- Gives a drive's plastic cover something to be screwed to where the gearcase is too small. Positions are (y, z) from the drive's shaft centre, on the gearcase's flat end wall.
- The wall spans y = -35 to 31 and z = -21.5 to 21.5, with M3 threads 8 deep at (22, 6) and (-22, -6).
- The cover's six M3 screws arrive at y = 14, -22 and -58, each at z = 18 and z = -38. Their tips end 0.3 mm short of the wall's plane.
- The cover's inside is 7.1 mm from the wall, and spans y = -124.6 to 31.6, z = -43.1 to 27.1.
- Loads are only knocks on the cover and its removal for service.
- 100 a year.

Four of the six cover screws miss the gearcase, so the part is a flat plate that overhangs it: 90 x 64 mm, from y = -63 to 27 and z = -42 to 22. That leaves at least 4 mm from each screw's centre to the edge and stays inside the cover.

I use 5052 sheet, 3.42 mm thick. The M3 threads are tapped straight into it and get about six turns of the screw, enough for a cover and without loose nuts. Half the 7.1 mm gap remains for the cover's wall bosses.

Two countersunk M3 hold the plate on the gearcase. Their heads lie flush, so nothing stands up under the cover. They sit on a diagonal, 46 mm apart, which keeps the plate from turning.

The outline is laser cut; the holes are drilled, countersunk and tapped in a jig. It is hidden, so it stays bare.

The model, in CadQuery:

```python
"""Cover plate B, from the drive's shaft centre: x is the brief's y, and y is its z reversed. The face at z = 0 lies on the gearcase."""

import cadquery as cq

SHEET = 3.42
CLEAR = {3: 3.4, 4: 4.5, 5: 5.5, 6: 6.6, 8: 8.5, 10: 11}
CSK = 2.24  # head of ISO 10642, in diameters
WHEEL_SIDE_SCREWS = [(22, 6), (-22, -6)]  # y, z on the gearcase's ends, for covers
B_SCREWS = [(y, z) for y in (14, -22, -58) for z in (18, -38)]
B_PLATE = (-63, 27, -42, 22)


def cover_plate(sides, own_screws, cover_screws):
    """Lies on one end of the gearcase and takes the six screws of a cover."""
    x0, x1, y0, y1 = sides
    return (
        cq.Workplane("XY")
        .box(x1 - x0, y1 - y0, SHEET, centered=False)
        .translate((x0, y0, 0))
        .edges("|Z")
        .fillet(3)
        .faces(">Z")
        .workplane(origin=(0, 0, 0))
        .pushPoints(own_screws)
        .cskHole(CLEAR[3], CSK * 3, 90)
        .faces(">Z")
        .workplane(origin=(0, 0, 0))
        .pushPoints(cover_screws)
        .hole(3)  # M3
    )


def mirrored(spots):
    return [(x, -y) for x, y in spots]


COVER_PLATE_B = ((*B_PLATE[:2], -B_PLATE[3], -B_PLATE[2]), mirrored(WHEEL_SIDE_SCREWS), mirrored(B_SCREWS))

result = cover_plate(*COVER_PLATE_B)
```
